A folding net frame has a level rail of 13 mm steel tube that turns on a pivot. Below the rail hangs a rod that holds one end of a mesh floor. Your part carries this rod and the frame's stop, on the rail's left side.

Datum: x = 0 and z = 0 at the pivot on the rail's axis, x outward; y = 0 is the rail's outer side, with +y away from the rail.

- The rail has a cross hole for an M4 bolt at x = 39.5.
- The stop, a sleeve 10 mm across and 5 mm long on an M4 bolt, belongs at x = 39.5, z = -20 on the rail's side. It takes 62 N upward.
- The rod's end, tapped M4, meets y = 0 at x = 54, z = -47. The mesh pulls it outward with 10 N and needs 5 mm of adjustment along x.
- A fixed plate at y = 1 to 3 reaches out to x = 30.

Indoors; 12,000 a year.

One bolt holds this part to the rail, and the mesh tries to swing it: 10 N at 47 mm is 0.47 N m. Friction under a single bolt head is a poor answer to a steady pull. So the strap's top is folded over the rail as a 10 mm lip. Lying on the tube, the lip stops the swing; at 8 mm from the bolt it bears about 59 N.

The strap is 16 mm wide, from x = 31.5, which clears the fixed plate by 1.5 mm. The stop's hole is straight below the rail's bolt, so its 62 N doesn't swing the strap. Lower down the strap widens outward to the rod. There a slot, 4.5 mm wide with 5 mm between its end centres, lets the mesh be drawn tight before the screw is clamped.

It is blanked from 1.5 mm steel with all holes in one stroke, and then folded once. The stop's offset of 3.25 mm bends it with about 50 MPa.

The model, in build123d:

```python
"""Hanger left."""

from build123d import *

CORNER_R = 3  # of stamped pieces
M4_HOLE = 4.5
M4_CLOSE = 4.3
TUBE_D = 13
HANGER_T = 1.5
HANGER_X = 39.5
HANGER_W = 16
HANGER_LIP = 10
STOP_Z = -20
INNER_ROD = (54, -47)
ROD_TRAVEL = 5
HANGER_FOOT = [(HANGER_X + HANGER_W / 2, -34), (62.5, -41), (62.5, -54), (40, -54), (HANGER_X - HANGER_W / 2, -45)]
X = Vector(1, 0, 0)
Y = Vector(0, 1, 0)
HANGER_HOLES = [(HANGER_X, 0, M4_CLOSE), (HANGER_X, STOP_Z, M4_CLOSE)]
HANGER_R = 1.2
hand = -1

left, right, bend = HANGER_X - HANGER_W / 2, HANGER_X + HANGER_W / 2, TUBE_D / 2 - HANGER_R
with BuildPart() as strap:
    with BuildSketch(Plane.XZ) as leg:
        Polygon((left, bend), (right, bend), *HANGER_FOOT, align=None)
        fillet(leg.vertices().filter_by(lambda v: v.Y < 0), CORNER_R)
        for x, z, d in HANGER_HOLES:
            with Locations((x, z)):
                Circle(d / 2, mode=Mode.SUBTRACT)
        with Locations(INNER_ROD):
            SlotCenterToCenter(ROD_TRAVEL, M4_HOLE, mode=Mode.SUBTRACT)
    extrude(amount=HANGER_T, dir=-Y)
    revolve(strap.faces().sort_by(Axis.Z)[-1], Axis((0, HANGER_R, bend), -X), 90)
    extrude(strap.faces().sort_by(Axis.Y)[-1], HANGER_LIP - HANGER_R)
    if hand < 0:
        mirror(about=Plane.XZ, mode=Mode.REPLACE)

result = strap.part
```
